A single mower blade turning at 3,000 rpm needs a housing that guides the cut grass and stops thrown stones. Take the blade's axis and the housing's top face as datums. The motor stands on top over a 3 mm reinforcing ring; its 64 mm neck passes down through, and its four M8 screws lie on a 136 mm circle. The blade's underside is 111 mm below the top, its upturned wings sweep a radius of 267 mm, and its bolt head ends 11 mm below the blade. The machine's side arms leave room to 320 mm from the axis. Brackets are welded to the outside at front and rear. Expect wet clippings, stones and knocks; 50 a year.

A round wall without seams gives clippings nothing to catch on, and at 50 a year one spinning former is enough tooling. I spin the bowl from 3 mm 5052-H32, which forms well, takes the bracket welds and resists wet grass.

The outside radius is 278 mm, so the inside is 275 mm and clears the wings by 8 mm. The whole bowl is 122 mm deep. Its lip therefore hangs about 11 mm below the blade, level with the bolt head, and the blade's edge is never exposed from the side.

The top turns into the wall with a 37 mm inside radius, which keeps wet grass from packing in a corner. The lip flares out to 288 mm; the flare stiffens the free edge and slides over bumps.

The top has a 65 mm hole for the motor's neck and four 9 mm holes on the 136 mm circle.

The model, in CadQuery:

```python
"""Deck bowl. Upside down, as it is spun."""

import math
import cadquery as cq

PLATE_T = 3
CLEAR = {3: 3.2, 4: 4.5, 5: 5.5, 6: 6.6, 8: 9, 10: 11}  # clearance holes
SHEET_EDGE = 0.3
DECK_R = 278
DECK_TOP = 190
DECK_LIP_R = 288
DECK_LIP_Z = 68
DECK_FLARE = 8
DECK_SHOULDER = 40
BLADE_MOTOR_PCD = 136
BLADE_MOTOR_HOLE = 65


def polar(r, degrees):
    return r * math.cos(math.radians(degrees)), r * math.sin(math.radians(degrees))


def circle_of(pcd, count, start=0):
    return [polar(pcd / 2, start + 360 * k / count) for k in range(count)]


def bent(points, t, *radii):
    """The section of a sheet t thick that lies to the left of points, with an inside radius at each bend."""
    near = [cq.Vector(*p) for p in points]
    ways = [(b - a).normalized() for a, b in zip(near, near[1:])]
    lefts = [cq.Vector(-w.y, w.x) for w in ways]
    far = [p + (m + n) * (t / (1 + m.dot(n))) for p, m, n in zip(near, lefts[:1] + lefts, lefts + lefts[-1:])]
    sheet = cq.Sketch().polygon([*near, *far[::-1], near[0]])
    for p, q, a, b, r in zip(near[1:], far[1:], ways, ways[1:], radii):
        inner, outer = (q, p) if a.cross(b).z > 0 else (p, q)
        for corner, radius in ((inner, r), (outer, r + t)):
            nearest = cq.selectors.NearestToPointSelector(corner.toTuple())
            sheet = sheet.reset().vertices(nearest).fillet(radius)
    return sheet.reset()


BOWL_LINE = [(BLADE_MOTOR_HOLE / 2, 0), (DECK_R, 0), (DECK_R, DECK_TOP - DECK_LIP_Z - DECK_FLARE - 2), (DECK_LIP_R, DECK_TOP - DECK_LIP_Z - 2)]
BOWL_BENDS = (DECK_SHOULDER - PLATE_T, 6)
BLADE_MOTOR_SCREWS = circle_of(BLADE_MOTOR_PCD, 4, 45)

wall = bent(BOWL_LINE, PLATE_T, *BOWL_BENDS).vertices(">X or >Y").chamfer(SHEET_EDGE).reset()

result = (
    cq.Workplane("XZ")
    .placeSketch(wall)
    .revolve(360, (0, 0, 0), (0, 1, 0))
    .copyWorkplane(cq.Workplane("XY", origin=(0, 0, PLATE_T)))
    .pushPoints(BLADE_MOTOR_SCREWS)
    .hole(CLEAR[8])
)
```
